- Ends the stroke of an air lift in both directions. It sits on the top end of a vertical guide shaft and travels 180 mm with it.
- Shaft: 30 mm diameter, M10 thread in its end. Datum: that end face, with the lift down.
- Lower buffer: rubber ring, 61 mm outside and 50.5 inside, top face at −37. The cap rests on it with the lift down.
- A fixed bearing neck, 50 mm across, rises through that ring to −6.
- Upper buffer: an equal ring, face at +188, met after 180 mm of travel. It lies in a pocket 62 mm across, whose mouth is at +175.
- Load on each cap: 980 N on the lower ring, 630 N on the upper.
- Dry, dusty hall.
- Needed: 20 a year.

The cap must reach down round the neck and still stand 8 mm above the shaft, so it becomes a bell, 45 mm high. It is turned from aluminium 6061-T6 and anodised black. The shaft's seat and the lower rim are cut in one chucking, which keeps the rim square to the shaft.

- Outside 60 mm: 1 mm clear all round in the upper pocket.
- Bore 51.5 mm, 34 deep: 0.75 mm round the neck and 3 mm over its end.
- The rim's flat, from 51.5 to 59 mm across, has 651 mm². At 980 N it presses the rubber with 1.5 N/mm².
- A seat of 30.1 mm, 3 deep, centres the cap on the shaft.
- 8 mm of metal remains over the shaft. An M10 countersunk screw lies flush in it, so the top face meets the upper ring cleanly.

The model, in FreeCAD:

```python
"""Stop cap, open end down. z = 0 is its lower rim; the shaft's end face, the brief's datum, is at z = 37."""

import FreeCAD as App
import Part
from FreeCAD import Vector

UP = Vector(0, 0, 1)
DOWN = Vector(0, 0, -1)
CLEAR = {3: 3.4, 4: 4.5, 5: 5.5, 6: 6.6, 8: 9, 10: 11}
SINK = 2.24  # ISO 10642 head over its thread
LEAD_IN = 0.5
SLIP = 0.1
SHAFT_D = 30
STOP_D = 60
STOP_H = 45
STOP_BORE, STOP_DEEP, STOP_SEAT = 51.5, 34, 3


def bore(at, d, depth, z_dir=UP):
    """Flat-bottomed hole, sunk against z_dir."""
    return Part.makeCylinder(d / 2, depth, at, -z_dir)


def sunk(at, d, z_dir=UP):
    """90 degree countersink, d across at the face."""
    return Part.makeCone(d / 2, 0, d / 2, at, -z_dir)


cap = Part.makeCylinder(STOP_D / 2, STOP_H)
cap = cap.makeChamfer(LEAD_IN, [e for e in cap.Edges if isinstance(e.Curve, Part.Circle)])

top, seat = Vector(0, 0, STOP_H), Vector(0, 0, STOP_DEEP)
cap = cap.cut(bore(top, CLEAR[10], STOP_H))
cap = cap.cut(sunk(top, SINK * 10))
cap = cap.cut(bore(Vector(0, 0, 0), STOP_BORE, STOP_DEEP, DOWN))
cap = cap.cut(bore(seat, SHAFT_D + SLIP, STOP_SEAT, DOWN))

seat_rims = [e for e in cap.Edges
             if isinstance(e.Curve, Part.Circle) and abs(e.CenterOfMass.z - STOP_DEEP) < SLIP]
cap = cap.makeChamfer(LEAD_IN, [min(seat_rims, key=lambda e: e.Curve.Radius)])

result = cap
Part.show(result)
```
